On a saw whose frame swivels for mitres, this block backs the adjustable stop that ends the swing at 45°. From the swivel axis, with heights from the pedestal's machined top, it stands on an iron pad about 37 × 25 mm centred on x 121, y −105. It carries an M8 × 35 hexagon bolt with a lock nut, along x at height 12, whose head meets the arm's stop face at x 76. A careless swing of the frame pushes the bolt toward the block with 1.7 kN. There is room from x 98 to 145, 35 mm across and 30 high; 1,500 a year are wanted.

A plain block does this job, so I saw it from 30 × 25 mild steel bar, 38 long, and only drill and tap it. Blackening is enough indoors.

The M8 thread runs 18 mm into the front face at height 12. With the bolt's head at x 76, about 14 mm of its thread is in the block, which leaves nearly 4 mm to screw it in further.

Two M6 screws hold the block down, 14 mm apart and behind the end of the stop bolt's hole. Pushed at height 12, the block tries to tip over its rear edge, 9 mm behind the screws: 1.7 kN × 12 / 9 is 2.3 kN, or 1.1 kN a screw. Tightened to about 9 kN each, they also hold the push by friction (18 kN × 0.15 = 2.7 kN). Their heads sink into 9 mm counterbores, clear of the top.

The model, in build123d:

```python
"""Mitre block. x and y run from the swivel axis, but z from the floor: the pedestal's machined top lies at z 447."""

from build123d import *

ADD = Mode.ADD
CUT = Mode.SUBTRACT
X, Y, Z = Vector(1, 0, 0), Vector(0, 1, 0), Vector(0, 0, 1)
SIDES = (-1, 1)


def at(point, way=Z, across=None):
    """The place with its origin at point, its z along way and its x along across."""
    way = Vector(way).normalized()
    guide = Vector(across) if across is not None else (Y if abs(way.X) > 0.9 else X)
    return Plane(origin=point, x_dir=guide - way * guide.dot(way), z_dir=way).location


def about(size, middle=0):
    return middle - size / 2, middle + size / 2


CLEAR = {3: 3.4, 4: 4.5, 5: 5.5, 6: 6.6, 8: 9, 10: 11, 12: 12.5, 16: 16.5}
PEDESTAL_TOP = 447
MITRE_STOP, MITRE_BLOCK_X, MITRE_BLOCK_W = (76, -105, 459), (102, 140), 30  # face of the stop bolt's head
MITRE_BLOCK_SCREWS, MITRE_BLOCK_H, MITRE_BLOCK_SEAT = [(131, MITRE_STOP[1] + b * 7) for b in SIDES], 25, 463


def block(x, y, z, mode=ADD, frame=Pos()):
    with Locations(frame * Pos(sum(x) / 2, sum(y) / 2, sum(z) / 2)):
        Box(abs(x[1] - x[0]), abs(y[1] - y[0]), abs(z[1] - z[0]), mode=mode)


def bosses(diameter, places, way, length, mode=ADD):
    with Locations(*[at(place, way) for place in places]):
        Cylinder(diameter / 2, length, align=(Align.CENTER, Align.CENTER, Align.MIN), mode=mode)


def holes(diameter, places, way, depth):
    bosses(diameter, places, way, depth, CUT)


top = PEDESTAL_TOP + MITRE_BLOCK_H
with BuildPart() as stop:
    block(MITRE_BLOCK_X, about(MITRE_BLOCK_W, MITRE_STOP[1]), (PEDESTAL_TOP, top))
    holes(8, [(MITRE_BLOCK_X[0], *MITRE_STOP[1:])], X, 20)
    holes(CLEAR[6], [(x, y, top) for x, y in MITRE_BLOCK_SCREWS], -Z, MITRE_BLOCK_H)
    holes(11, [(x, y, top) for x, y in MITRE_BLOCK_SCREWS], -Z, top - MITRE_BLOCK_SEAT)

result = stop.part
```
